This is the rear wall of a welded tank that holds dry nitrogen and 12 kV conductors. Heights count from the floor, x from the tank's middle.

The wall fills the space between the folded edges of the tank's sides, at x -330 and 330, from z 300 to 2200. Decks meet its inner face at z 300, 1400 and 2200. Two bolted lids sit on welded frames with rims 40 wide, round clear openings of 570 x 660 with 20 mm corners, centred at z 770 and 1805. A welded channel rib, 130 wide, crosses the outside at z 1290.

The gas reaches 0.7 bar over air before a disc opens. The tank must stay gastight for life in damp rooms, and it sheds the conductors' heat through its walls. Currents of 1250 A run close by. 200 a year.

Frames and rib already stiffen most of this wall, so its thickness follows from the strips between their welds. The widest is about 126 mm, under the rib between its flanks. At 0.7 bar a strip held at both edges bends with 0.07 × 126² / (2 × 3²) = 62 MPa, so 3 mm is enough.

Stainless steel 304 welds gastight, doesn't rust in damp rooms, and isn't magnetic, so the currents close by heat it little.

The wall is one flat laser-cut sheet of 660 x 1900 with both openings in it. Their 20 mm corners match the frames and leave no sharp notch under pressure. There are no bends, because the tank's sides bring the round corners. After welding it is painted matt black to radiate heat.

The model, in build123d:

```python
"""Breaker tank back."""

from functools import cache
from build123d import *

CUT = Mode.SUBTRACT
WALL_HALF = 330
TANK_Z0 = 300
TANK_Z1 = 2200
TANK_WALL = 3
OPENING_R = 20
OPENING_W = 570
LID_H = 660
LID_Z = (770, 1805)


def block(x0, x1, y0, y1, z0, z1, mode=Mode.ADD):
    with Locations(((x0 + x1) / 2, (y0 + y1) / 2, (z0 + z1) / 2)):
        Box(abs(x1 - x0), abs(y1 - y0), abs(z1 - z0), mode=mode)


def prism(sketch, z0, z1, plane=Plane.XY, mode=Mode.ADD):
    """A sketch extruded from z0 to z1 along the plane's normal."""
    extrude(plane.offset(z0) * sketch, amount=z1 - z0, dir=plane.z_dir, mode=mode)


def rectangles(w, h, r=0, points=((0, 0),), turn=0):
    with BuildSketch() as sketch:
        with Locations(*points):
            if r:
                RectangleRounded(w, h, r, rotation=turn)
            else:
                Rectangle(w, h, rotation=turn)
    return sketch.sketch


def opening(h, grown=0, points=((0, 0),)):
    return rectangles(OPENING_W + 2 * grown, h + 2 * grown, OPENING_R + min(grown, 15), points)


def tank_wall(*openings):
    """A front or rear wall; y is the height above the floor."""
    with BuildPart() as wall:
        block(-WALL_HALF, WALL_HALF, TANK_Z0, TANK_Z1, 0, TANK_WALL)
        for sketch in openings:
            prism(sketch, 0, TANK_WALL, mode=CUT)
    return wall.part


@cache
def make_breaker_tank_back():
    return tank_wall(opening(LID_H, 0, [(0, z) for z in LID_Z]))


result = make_breaker_tank_back()
```
